A glass syringe barrel, Ø6.6, lies in a vertical groove 6.7 wide, flush with the front face of its bed. Something has to keep it there, and let go by hand when the syringe is changed.

- It turns on a shoulder screw, Ø4 × 3.2, standing in the bed's face 8.5 mm to the right of the groove's centre. A wave washer, 1.3 high when free, presses under the screw's head.
- It turns through 90°: across the groove when shut, clear of it when open.
- The bed has a raised sill, whose level upper edge lies 4.7 mm below the pivot. It can stop the part in both positions.
- A sprung ball, Ø1.5, stands 0.3 mm out of the bed's face, 6 mm straight above the pivot. It pushes with up to 3 N and should click at both ends.
- The glass must not be scratched. Solvents drip on it.
- 600 a year.

This is a flat lever, so it is laser cut from 2.5 mm acetal sheet. Acetal slides on glass without scratching it and withstands the common solvents. On the 3.2 mm shoulder it leaves 0.7 mm for the wave washer, which is then well compressed and takes up all play.

The arm reaches 14 mm from the pivot and so ends 2 mm past the far side of the groove. Turned up, the lever clears the groove by about 0.4 mm.

Two edges at right angles, each 4.7 mm from the pivot, do the stopping: one rests on the sill when the lever is shut, the other when it is open. The corner between them is rounded to the same 4.7 mm about the pivot, otherwise it would catch on the sill halfway.

Two seats of Ø1.2, drilled 1.2 mm deep and 90° apart on a 6 mm radius, take the ball at the two ends.

The model, in build123d:

```python
"""Latch. Turns across the barrel under a wave washer; a sprung ball clicks into it at both stops."""

import math
from build123d import *

UP = (0, 0, 1)
PLUS_X = (1, 0, 0)
PLUS_Y = (0, 1, 0)
LATCH_T, LATCH_HUB, LATCH_SWING, PIVOT_SHOULDER = 2.5, 4.7, 90, (4, 3.2)
DETENT_R = 6
DETENT_D = 1.2


def polar(r, angle, about=(0, 0)):
    return about[0] + r * math.cos(math.radians(angle)), about[1] + r * math.sin(math.radians(angle))


def facing(at, way, x=None):
    """A place whose z points along way."""
    return Plane(at, z_dir=way, x_dir=x).location


def on(spots, z):
    return [(x, y, z) for x, y in spots]


def pegs(spots, way, d, length, taper=0.0, mode=Mode.ADD):
    """Round bosses or holes from the spots along way; taper narrows them on the way."""
    with Locations(*[facing(spot, way) for spot in spots]):
        if taper:
            Cone(d / 2, d / 2 - length * math.tan(math.radians(taper)), length, align=(Align.CENTER, Align.CENTER, Align.MIN), mode=mode)
        else:
            Cylinder(d / 2, length, align=(Align.CENTER, Align.CENTER, Align.MIN), mode=mode)


def holes(spots, way, d, depth, taper=0.0):
    pegs(spots, way, d, depth, taper, Mode.SUBTRACT)


def outline(corners, plane=Plane.XY):
    """A face through corners (x, y) or (x, y, radius)."""
    with BuildSketch() as face:
        with BuildLine():
            Polyline(*[c[:2] for c in corners], close=True)
        make_face()
        for x, y, *radius in corners:
            if radius:
                fillet(face.vertices().sort_by_distance((x, y, 0))[0], radius[0])
    flat = face.sketch.face()
    return plane.location * (flat if flat.normal_at().Z > 0 else -flat)


def prism(corners, axis, span, mode=Mode.ADD):
    """Extrudes corners along "x" (they are y, z), "y" (x, z) or "z" (x, y) over span."""
    plane, way = {"x": (Plane.YZ.offset(span[0]), PLUS_X), "y": (Plane.XZ.offset(-span[0]), PLUS_Y), "z": (Plane.XY.offset(span[0]), UP)}[axis]
    extrude(outline(corners, plane), span[1] - span[0], dir=way, mode=mode)


with BuildPart() as latch:
    prism([(-14, -LATCH_HUB, 1), (LATCH_HUB, -LATCH_HUB, LATCH_HUB), (LATCH_HUB, 10.5, 1), (-14, 1.5, 1)], "z", (0, LATCH_T))
    holes([(0, 0, 0)], UP, PIVOT_SHOULDER[0] + 0.2, LATCH_T)
    holes(on([polar(DETENT_R, 90 + turn) for turn in (0, LATCH_SWING)], 0), UP, DETENT_D, 1.2)

result = latch.part
```
